Inside a 130 mm bore pressure housing, this part carries an underwater vehicle's electronics and cools its converter. x runs inward from the cap's inner face; heights are from the tube's axis.

Ends: the cap has M5 threads at ±16 mm across, 33 mm below the axis. A plastic guide at x = 250 has 5.5 mm holes at ±16, 1 mm above it.

Units, with M3 threads unless noted: converter below, centred at x 63, pitches 94 × 52; relay below, x 158, pitch 48; video driver below, x 216, pitch 34; fuse block above, x 54, pitches 44 × 80. The control board lies above on 4.2 mm press-in standoffs at x 95, 165 and 235, ±40 across. Wires need 10 mm at each side.

The converter sheds 20 W, and its base must stay below 90 °C with the cap at 30 °C. All units weigh under 1 kg. 12 a year.

One sheet with units on both faces uses the round space well, and lets the converter lie flat on its cooler. It is laser-cut from 4 mm 5052-H32, which bends at an inside radius of 4 mm without cracking.

Heat sets the thickness. Taking 20 W along 63 mm of the narrowest section, 4 × 56 mm, the rise is 20 × 0.063/(138 × 0.000224) = 41 K, so the base reaches about 71 °C. A 2 mm sheet would double the rise and pass 90.

The front flange bends down to meet the cap's threads, and carries the heat into it. The rear one bends up to the guide, with its own M5 threads, so that no nut has to be held behind it. Both are 56 mm wide and 28 mm high.

Between them the tray is 100 mm wide. Lying 18 mm below the axis, it leaves about 12 mm to the bore on each side for wires.

The part in CadQuery (millimetres):

```python
"""Chassis. x runs from the cap into the tube; z = 0 is the tray's underside, 18 mm below the tube's axis. The front flange takes the converter's heat to the cap; the rear one carries the guide."""

import cadquery as cq

CHASSIS_T = 4
CHASSIS_W = 100
CHASSIS_NECK = 56
CHASSIS_L = 250
CHASSIS_FLANGE = 28
FLANGE_HOLES, FLANGE_REACH = (-16, 16), 19  # across both of the chassis's flanges, and from the outside of their bends
PCB_AT = 165
PCB_HOLES = [(x, y) for x in (-70, 0, 70) for y in (-40, 40)]
MODULES = {"Converter": (63, -1, (104, 62, 18), (94, 52)), "Pump relay": (158, -1, (58, 45, 23), (48, 0)), "Video driver": (216, -1, (44, 40, 15), (34, 0)), "Fuse block": (54, 1, (60, 92, 24), (44, 80))}
CLEAR = {2.5: 2.9, 3: 3.4, 4: 4.5, 5: 5.5, 6: 6.6, 8: 9, 12: 13.5}


def module_screws(name, middle=0):
    along, across = MODULES[name][3]
    return sorted({(middle + s * along / 2, t * across / 2) for s in (-1, 1) for t in (-1, 1)})


t, end, low = CHASSIS_T, CHASSIS_L, CHASSIS_T - CHASSIS_FLANGE

side = (
    cq.Workplane("XZ")
    .moveTo(0, low)
    .lineTo(t, low)
    .lineTo(t, -t)
    .tangentArcPoint((2 * t, 0), relative=False)
    .lineTo(end - 2 * t, 0)
    .tangentArcPoint((end, 2 * t), relative=False)
    .lineTo(end, CHASSIS_FLANGE)
    .lineTo(end - t, CHASSIS_FLANGE)
    .lineTo(end - t, 2 * t)
    .tangentArcPoint((end - 2 * t, t), relative=False)
    .lineTo(2 * t, t)
    .tangentArcPoint((0, -t), relative=False)
    .close()
    .extrude(CHASSIS_NECK / 2, both=True)
)
tray = (
    cq.Workplane("XY", origin=(11, 0, 0))
    .box(end - 10 - 11, CHASSIS_W, t, centered=(False, True, False))
    .edges("|Z")
    .fillet(5)
)

front_holes = (
    cq.Workplane("YZ")
    .pushPoints([(y, t - FLANGE_REACH) for y in FLANGE_HOLES])
    .circle(CLEAR[5] / 2)
    .extrude(t)
)
# Tapped M5 through the rear flange
rear_holes = (
    cq.Workplane("YZ", origin=(end - t, 0, 0))
    .pushPoints([(y, FLANGE_REACH) for y in FLANGE_HOLES])
    .circle(5 / 2)
    .extrude(t)
)
pcb_holes = (
    cq.Workplane("XY")
    .pushPoints([(PCB_AT + x, y) for x, y in PCB_HOLES])
    .circle(4.2 / 2)
    .extrude(t)
)
module_holes = (
    cq.Workplane("XY")
    .pushPoints([p for name, (middle, *_) in MODULES.items() for p in module_screws(name, middle)])
    .circle(CLEAR[3] / 2)
    .extrude(t)
)

result = side.union(tray).cut(front_holes).cut(rear_holes).cut(pcb_holes).cut(module_holes)
```
